- Holds the bevel pinion's shaft inside a crawler's wheel drive; 400 a year.
- Datum: rear axle line and the side cover's inner face.
- The shaft crosses the axle line at right angles, 43.5 mm inboard of the cover. Its two bearings are 32 mm outside and 9 wide, at 42 to 51 and 65 to 74 mm from the axle line.
- A motor plate closes the far end at 74 mm, with four M4 threads on a 33 mm square. Gears turn within 33 mm of the axle line, and the pinion's 24 mm hub reaches to 40.
- Cover: M6 screws at 46.5 and 67.5 mm; two 4 mm dowels at 57 mm, 7.5 above and below the shaft's plane.
- Chain runs pass 18 mm above and below that plane, 12 to 19 mm inboard of the cover. Leave 6 mm beside each for a guide.
- Peak tooth force 880 N, centred 25 mm from the axle line. Clean, dry gas.

Tooth force acts beyond the bearings, so their alignment matters most. Both sit in one 31.98 mm bore, cut from the motor's side in a single set-up. A 2 mm lip stops them at the gear end and the motor plate shuts them in.

The chain decides the outline. Round the bearings the block is 42 mm square, which leaves 5 mm of wall. Toward the cover it narrows to a foot 24 mm high, which passes between the chain runs with 6 mm for the guide on each side. The inner corners have 5.5 mm radii, for an end mill and for strength.

Two M6 threads, 13 mm deep, clamp the foot. Two reamed dowel holes fix its position, so the gear mesh returns after a repair. Four 4.5 mm holes run the full 34 mm length, letting the plate's screws go in from the gear end. I mill it from 6061-T6.

The part in CadQuery (millimetres):

```python
"""Motor bracket. Holds the pinion shaft's two bearings.

The side cover's inner face lies at x = 66, the rear axle line at y = 340, and the shaft's plane at z = 0.
"""

import cadquery as cq

PITCH = {2: 0.4, 2.5: 0.45, 3: 0.5, 4: 0.7, 5: 0.8, 6: 1, 8: 1.25}  # ISO 261
CLEAR = {2: 2.4, 2.5: 2.9, 3: 3.4, 4: 4.5, 5: 5.5, 6: 6.6, 8: 9}  # ISO 273
BEARINGS = {  # bore, outside, width, outside of the inner ring
    "6002": (15, 32, 9, 20.4), "6804": (20, 32, 7, 23.8), "6901": (12, 24, 6, 15.8),
    "6902": (15, 28, 7, 19.2), "7201": (12, 32, 10, 18)}
LEAD_IN = 0.5
GRIP = 0.02  # off a bearing's seat in aluminium: N7

WHEELBASE = 340
BODY_X = 66
BEARING_GAP = 14
PINION_HUB = (24, 40)
MOTOR_X, MOTOR_Y, MOTOR_PLATE_T = 22.5, 260, 6
PINION_BEARINGS = (MOTOR_PLATE_T, MOTOR_PLATE_T + BEARINGS["6002"][2] + BEARING_GAP)
PINION_SEAT = PINION_BEARINGS[1] + BEARINGS["6002"][2]
BRACKET_Y, BRACKET_Z, BRACKET_FOOT_Z = (MOTOR_Y + MOTOR_PLATE_T, WHEELBASE - PINION_HUB[1]), 21, 12
BRACKET_SCREWS = [(BRACKET_Y[0] + 6.5, 0), (BRACKET_Y[1] - 6.5, 0)]
BRACKET_DOWELS = [(sum(BRACKET_Y) / 2, 7.5), (sum(BRACKET_Y) / 2, -7.5)]
MOTOR_PLATE_SCREWS = [(16.5, 16.5), (16.5, -16.5), (-16.5, 16.5), (-16.5, -16.5)]


def drill(body, profile, spots):
    """Cut a blind hole, given by its half section (r, x), into the foot's end at each spot (y, z)."""
    cutter = (
        cq.Workplane("XY")
        .polyline([(x, r) for r, x in profile]).close()
        .revolve(360, (0, 0), (1, 0))
    )
    for y, z in spots:
        body = body.cut(cutter.translate((BODY_X, y, z)))
    return body


toe, heel = MOTOR_X - BRACKET_Z, MOTOR_X + BRACKET_Z
length = BRACKET_Y[1] - BRACKET_Y[0]

# the foot is lower: it lies between the chain's runs
half = [(toe, BRACKET_Z), (heel, BRACKET_Z), (heel, BRACKET_FOOT_Z), (BODY_X, BRACKET_FOOT_Z)]
bracket = (
    cq.Workplane("XZ", origin=(0, BRACKET_Y[1], 0))
    .polyline([(x, -z) for x, z in half] + half[::-1]).close()
    .extrude(length)
)
bracket = bracket.edges("|Y and (>Z or <Z)").fillet(3)
bracket = (
    bracket.edges("|Y")
    .edges(cq.selectors.BoxSelector(
        (heel - 1, BRACKET_Y[0], -BRACKET_FOOT_Z - 1),
        (heel + 1, BRACKET_Y[1], BRACKET_FOOT_Z + 1)))
    .fillet(5.5)
)

# bearing seats and lip
seat_r, seat_depth, lip_r = (BEARINGS["6002"][1] - GRIP) / 2, PINION_SEAT - MOTOR_PLATE_T, 27 / 2
bore = (
    cq.Workplane("XY", origin=(MOTOR_X, BRACKET_Y[0], 0))
    .polyline([
        (0, 0), (seat_r + LEAD_IN, 0), (seat_r, LEAD_IN), (seat_r, seat_depth),
        (lip_r, seat_depth), (lip_r, length), (0, length)]).close()
    .revolve(360, (0, 0), (0, 1))
)
bracket = bracket.cut(bore)

# plate screws
plate_screws = (
    cq.Workplane("XZ", origin=(MOTOR_X, BRACKET_Y[1], 0))
    .pushPoints(MOTOR_PLATE_SCREWS)
    .circle(CLEAR[4] / 2)
    .extrude(length)
)
bracket = bracket.cut(plate_screws)

# screws: M6, 13 deep
pilot = 6 - PITCH[6]
deep = 13 + 1.8 * PITCH[6]
bracket = drill(bracket, [
    (0, 0), (3, 0), (3, -13), (pilot / 2, -13), (pilot / 2, -deep), (0, -deep - 0.3 * pilot)],
    BRACKET_SCREWS)

# dowels: reamed 4, 6.5 deep
pilot = 4 - 0.2
deep = 6.5 + 0.7
bracket = drill(bracket, [
    (0, 0), (2.3, 0), (2, -0.3), (2, -6.5), (pilot / 2, -6.5), (pilot / 2, -deep), (0, -deep - 0.3 * pilot)],
    BRACKET_DOWELS)

result = bracket
```
